A vacuum nozzle picks up small screws and must slide back when it meets the work. Design the part that guides it.

Datum: the flat roof of the holder's bore; depths count downward.

- Holder: bore 12.05 mm, 8 mm deep, with an M3 set screw from the side at 4 mm. From the middle of its roof a 10 mm bore goes on upward, for the spring and the air.
- Nozzle: ground shank 7 mm, with a collar 9 mm wide and 2 mm thick. At rest the collar's underside must be held at 22 mm. From there the nozzle moves up 8 mm.
- Spring: 8.5 mm outside, standing on the collar and reaching up into the holder. It presses with 4.3 to 6.4 N.
- Air at 0.06 MPa below ambient passes through the nozzle; leakage along the shank should be small.
- The part is changed when worn.
- Thirty a year.

Everything here is round and on one axis, so I turn the sleeve from 6061-T6 bar, 12 mm outside and 38 mm long. The top 8 mm push into the holder, and a 0.5 mm chamfer leads them in. One set screw holds the sleeve, so a worn one is changed quickly.

From the top, a room of 9.5 mm goes down 22 mm. It clears the collar by 0.25 mm and the spring by 0.5 mm all round, and leaves a 1.25 mm wall. Its floor is the nozzle's lower stop, so the depth sets the resting height.

Below the floor the bore narrows to 7.05 mm for 16 mm, more than twice the shank's diameter. That guides the nozzle straight, and the 0.05 mm play throttles the leak without a seal that would add friction to a 4.3 N spring. This length is reamed.

The last 4 mm taper outside to 9 mm.

CAD program (build123d, mm):

```python
"""Nozzle sleeve. Guides the nozzle, whose collar rests on the floor of the spring's room; its top is z = 0."""

from build123d import *

LEAD_IN = 0.5  # chamfer on the outside edge at the top


def lathed(profile):
    """The solid of a profile of (radius, z) about z."""
    with BuildPart() as solid:
        with BuildSketch(Plane.XZ):
            Polygon(*profile, align=None)
        revolve(axis=Axis.Z)
    return solid.part


SLEEVE = 12
SLEEVE_LENGTH = 38
SLEEVE_ROOM = (9.5, 22)
NOZZLE = 7

r, guide, (room, deep) = SLEEVE / 2, NOZZLE / 2 + 0.025, SLEEVE_ROOM

result = lathed([(room / 2, 0), (r - LEAD_IN, 0), (r, -LEAD_IN), (r, 4 - SLEEVE_LENGTH), (r - 1.5, -SLEEVE_LENGTH), (guide, -SLEEVE_LENGTH), (guide, -deep), (room / 2, -deep)])
```
